A cleaning robot's frame has an upright plate on each side, carrying a drive wheel and the pivots of two lifts. 800 are needed a year. Coordinates are (y, z): y from the wheel axle, forward negative; z from the floor.

- Wheel housing outside at (0, 102.5): Ø54 spigot, Ø88 flange, four M6 on Ø68 at 45°, which pass through the plate into the gearmotor on its inner face.
- Wheel load up to 1,310 N, 56.5 outside the plate.
- Cross member inside: M8 at (−85, 123) and (−85, 149).
- Ø10 lift pins at (−440, 140), (−440, 195), (−20, 172), (−20, 210), in line with the opposite plate.
- Frame top underside at z 245, 3 thick. Above it the tank is held by M6 at y −240 and −82, z 270 and 296.
- Frame ends: inner faces at y −497 and 159.5. A plate with its top at z 124.8 lies under the front, ahead of y −476.
- Keep 40 off the floor. Wet surroundings.

Every interface lies in one plane, so a flat laser-cut blank does the job, in 4.76 mm S235 welded into the frame.

The outline follows the neighbours. It is 120 mm deep towards the front and drops to z 48 round the axle. That backs the whole wheel flange and leaves 27 mm of steel under the spigot hole.

Two 44 mm tabs rise through the frame top to z 312. They locate the plate for welding and then take the tank's screws, in M6 weld nuts on their inner faces, so no separate brackets are needed.

The wheel's moment is 1,310 × 56.5 = 74 N m. On its own a 200 mm wide strip of this plate would lean by 1.6° between axle and frame top, so the two M8 holes pass that moment to the cross member.

Welding pulls the plates slightly. The four pin holes are therefore reamed in line through both sides afterwards, and masked when the frame is coated. Cut at the full Ø10, they would leave the reamer nothing to cut. So the laser cuts them at Ø9, and they are drilled to Ø9.8 and reamed to Ø10 once the frame is welded.

CAD program (OpenSCAD, mm):

```openscad
// Side plate. x runs along the robot's y, and y up.

$fn = 96;

THICK = 4.76;
MEDIUM = 3.04;
BEND_R = 3.2;
TAIL_Y = 165;
COVER = 3;
COVER_GAP = 0.5;
UNDER = COVER + COVER_GAP;  // from the outside of the robot's covers in to the tank
SEAT_Z = 248;
BACK_Y = TAIL_Y - UNDER;
SLEEVE_Y = [-240, -82];
SLEEVE_Z = [270, 296];
INSERT_RIM = 1;
FRAME_FRONT = -500;
FRAME_BACK = BACK_Y + INSERT_RIM;
TAB_WIDTH = 44;
TOP_Z = SEAT_Z - MEDIUM;
NOSE_Z = 120;
KEEL_Z = NOSE_Z + THICK;
CROSS_AT = [-85, 136];
CROSS_PITCH = 26;
WHEEL_D = 205;
AXLE_Z = WHEEL_D / 2;
HOUSING_SPIGOT = 54;
HOUSING_PCD = 68;
DECK_PIVOT = [-440, 140];
DECK_SPAN = 55;
SQUEEGEE_PIVOT = [-20, 172];
SQUEEGEE_SPAN = 38;
PIN_D = 10;
PIN_STOCK = 1;  // left in the pins' holes, which are drilled to 9.8 and reamed to 10 in line once the frame is welded

eps = 0.01;

function unit(v) = v / norm(v);
function xy(p) = [p[0], p[1]];

// The points of a corner at b, between a and c, with radius r.
function corner(a, b, c, r) =
    let (
        u = unit(a - b),
        v = unit(c - b),
        half = acos(u * v) / 2,
        centre = b + unit(u + v) * r / sin(half),
        first = b + u * r / tan(half) - centre,
        start = atan2(first[1], first[0]),
        sweep = 180 - 2 * half,
        turn = cross(v, u) > 0 ? 1 : -1,
        steps = ceil($fn * sweep / 360)
    )
    [for (i = [0 : steps]) centre + r * [cos(start + turn * sweep * i / steps), sin(start + turn * sweep * i / steps)]];

// Lines through [x, y] or [x, y, corner radius].
function rounded(points) =
    let (n = len(points))
    [for (k = [0 : n - 1])
        each len(points[k]) < 3
            ? [points[k]]
            : corner(xy(points[(k + n - 1) % n]), xy(points[k]), xy(points[(k + 1) % n]), points[k][2])];

// Round holes through the plate.
module holes(d, places) {
    for (p = places)
        translate([p[0], p[1], -eps])
            cylinder(d = d, h = THICK + 2 * eps);
}

function grid(xs, ys) = [for (x = xs, y = ys) [x, y]];

function circle_of(count, diameter, start = 0) =
    [for (k = [0 : count - 1]) diameter / 2 * [cos(start + 360 * k / count), sin(start + 360 * k / count)]];

function pivots(pivot, span) = [pivot, pivot + [0, span]];

SIDES = [1, -1];

front = FRAME_FRONT + MEDIUM;
back = FRAME_BACK - MEDIUM;
r = BEND_R + 1;
top = SLEEVE_Z[1] + 16;
tabs = [for (y = [SLEEVE_Y[1], SLEEVE_Y[0]]) each [
    [y + TAB_WIDTH / 2, TOP_Z],
    [y + TAB_WIDTH / 2, top, 8],
    [y - TAB_WIDTH / 2, top, 8],
    [y - TAB_WIDTH / 2, TOP_Z]
]];

difference() {
    linear_extrude(THICK)
        polygon(rounded([
            [front, KEEL_Z],
            [-135, KEEL_Z, 30],
            [-45, 48, 30],
            [50, 48, 35],
            [60, 150, 20],
            [back - 8, 165, 15],
            [back - 8, TOP_Z],
            each tabs,
            [front + r, TOP_Z],
            [front, TOP_Z - r]
        ]));
    holes(HOUSING_SPIGOT + 0.25, [[0, AXLE_Z]]);
    holes(6.6, [for (p = circle_of(4, HOUSING_PCD, 45)) [0, AXLE_Z] + p]);
    holes(PIN_D - PIN_STOCK, concat(pivots(DECK_PIVOT, DECK_SPAN), pivots(SQUEEGEE_PIVOT, SQUEEGEE_SPAN)));
    holes(6.6, grid(SLEEVE_Y, SLEEVE_Z));
    holes(9, [for (side = SIDES) CROSS_AT + [0, side * CROSS_PITCH / 2]]);
}
```
